In a walking exoskeleton, this part joins the right hip's gear to the thigh link and limits the hip's travel. Datum: hip axis, x forward, y up, z outward from the gear's output face, leg straight down.
- Gear: 110 mm output face with a 92 mm pilot standing 1.2 mm proud. Eight M4 screws come through it on a 51 mm radius, the first at 22.5°.
- Thigh link: inner face at z = 7.5. M5 threads at (−19, −76), (−19, −94), (15, −70); 4 mm dowels stand out of it at (−3, −70) and (−3, −84).
- Fixed stop pin: 6 mm, coming from outside and ending at z = 1, on a 60 mm radius, 10° behind straight up. Travel: 30° back to 105° forward.
- Fixed frame: an 87 mm cup stands through the middle, and a bridge from z = 8.5 outward holds the stop pin. On the pin's side the frame's arm, level with this part, starts 65.5 mm from the axis.
- A cable holder sits on the outer face, with an M3 screw at (0, −49.8).
- Housing bore round the axis: 65.8 mm radius, open below for the link.
- Torque 40 Nm, 60 Nm peak.
- 60 a year.

The flange has to carry 60 Nm, centre on the gear and stop the leg at both ends, all within 7.5 mm of thickness. I mill it from 7075-T6 plate in two set-ups; 60 a year does not justify a forging.

A 130 mm disc with a 92.04 mm bore fits the gear's pilot, and a tapered lug reaches down to the link's screws. The gear's M4 screws end in threads in the disc, so no nuts are needed. The link's M5 screws are countersunk from the gear side and lie flush.

The stop is an arc slot 6.6 mm wide for the 6 mm pin. At peak torque the pin presses with 60 / 0.060 = 1,000 N, or 1,000 / (6 × 6.5) = 26 MPa over the 6.5 mm that it reaches into the slot. I leave a 1.7 mm rim outside the slot, so it is closed to fingers. One dowel gets a round hole and the other a slot with 0.5 mm each way, so their spacing need not be exact.

The model, in CadQuery:

```python
"""Hip flange R. Z counts from the wearer's middle: the gear's output face, z = 0 in the brief, lies at 216.5 here."""

import math
import cadquery as cq

HIP_RANGE = (-30, 105)
LEAD_IN = 0.4
SLIP = 0.04
CLEAR = {3: 3.4, 4: 4.5, 5: 5.5, 6: 6.6}
SUNK_HEAD = {3: 6.72, 4: 8.96, 5: 11.2, 6: 13.44}  # ISO 10642
DOWEL_D = 4
DOWEL_FLOAT = 0.5  # the second dowel of each pair stands in a slot, with so much room each way along the pair


def polar(radius, angle):
    return radius * math.cos(math.radians(angle)), radius * math.sin(math.radians(angle))


def circle_of(count, radius, first=0):
    return [polar(radius, first + 360 * k / count) for k in range(count)]


HIP_OUT_Z = 216.5
HIP_OUT_PILOT = 92
HIP_OUT_SCREWS = circle_of(8, 51, 22.5)
FRAME_LEAN = 10
HIP_PIN_D = 6
HIP_PIN_R = 60
HIP_PIN_SLOT = 6.6
FLANGE_Z, FLANGE_D = (HIP_OUT_Z, 224), 130
CLIP_SCREW = [(0, -49.8)]
LUG = [(-29, -50, 0), (-29, -106, 6), (-6, -96, 10), (30, -70, 10), (34, -45, 0)]
LUG_SCREWS, LUG_DOWELS = [(-19, -76), (-19, -94), (15, -70)], [(-3, -70), (-3, -84)]

THICK = FLANGE_Z[1] - FLANGE_Z[0]
BOTTOM = cq.Workplane(cq.Plane(origin=(0, 0, FLANGE_Z[0]), xDir=(1, 0, 0), normal=(0, 0, -1)))
TOP = cq.Workplane("XY", origin=(0, 0, FLANGE_Z[1]))


def rounded(corners):
    """A plate whose corners (x, y, radius) are rounded."""
    plate = (
        cq.Workplane("XY", origin=(0, 0, FLANGE_Z[0]))
        .polyline([c[:2] for c in corners])
        .close()
        .extrude(THICK)
    )
    for x, y, radius in corners:
        if radius:
            corner = cq.selectors.NearestToPointSelector((x, y, sum(FLANGE_Z) / 2))
            plate = plate.edges("|Z").edges(corner).fillet(radius)
    return plate


def stop_slot(start, end):
    """The slot in which the stop pin runs from one angle to another; a rim closes it, so that no finger gets in."""
    play = math.degrees((HIP_PIN_SLOT - HIP_PIN_D) / 2 / HIP_PIN_R)
    first, middle, last = start + play, (start + end) / 2, end - play
    half = HIP_PIN_SLOT / 2
    inner, outer = HIP_PIN_R - half, HIP_PIN_R + half

    def tip(angle, way):
        (x, y), (dx, dy) = polar(HIP_PIN_R, angle), polar(half, angle + way * 90)
        return x + dx, y + dy

    return (
        cq.Workplane("XY", origin=(0, 0, FLANGE_Z[0]))
        .moveTo(*polar(outer, first))
        .threePointArc(polar(outer, middle), polar(outer, last))
        .threePointArc(tip(last, 1), polar(inner, last))
        .threePointArc(polar(inner, middle), polar(inner, first))
        .threePointArc(tip(first, -1), polar(outer, first))
        .close()
        .extrude(THICK)
    )


def make_hip_flange_r():
    pin = 90 + FRAME_LEAN
    bore = HIP_OUT_PILOT + SLIP

    # the disc and its lug
    flange = (
        cq.Workplane("XY", origin=(0, 0, FLANGE_Z[0]))
        .circle(FLANGE_D / 2)
        .extrude(THICK)
        .union(rounded(LUG))
        .edges("|Z")
        .filter(lambda e: abs(math.hypot(e.Center().x, e.Center().y) - FLANGE_D / 2) < 0.01 and e.Center().y < -10)
        .fillet(6)
    )

    # the pilot bore, with a lead-in at its mouth
    flange = (
        flange.copyWorkplane(TOP)
        .pushPoints([(0, 0)])
        .hole(bore)
        .faces("<Z")
        .edges("%CIRCLE")
        .filter(lambda e: abs(e.radius() - bore / 2) < 0.01)
        .chamfer(LEAD_IN)
    )

    flange = flange.cut(stop_slot(pin - HIP_RANGE[1], pin - HIP_RANGE[0]))

    # screws and dowels: the first dowel's hole locates, and the second's slot clocks
    flange = (
        flange.copyWorkplane(TOP)
        .pushPoints(HIP_OUT_SCREWS)
        .hole(4)
        .pushPoints(LUG_DOWELS[:1])
        .hole(DOWEL_D)
        .pushPoints(LUG_DOWELS[1:])
        .slot2D(DOWEL_D + 2 * DOWEL_FLOAT, DOWEL_D, 90)
        .cutBlind(-THICK)
        .pushPoints(CLIP_SCREW)
        .hole(3)
    )

    # the lug's screws have their heads in the lower face, where y runs the other way
    return (
        flange.copyWorkplane(BOTTOM)
        .pushPoints([(x, -y) for x, y in LUG_SCREWS])
        .cskHole(CLEAR[5], SUNK_HEAD[5], 90)
    )


result = make_hip_flange_r()
```
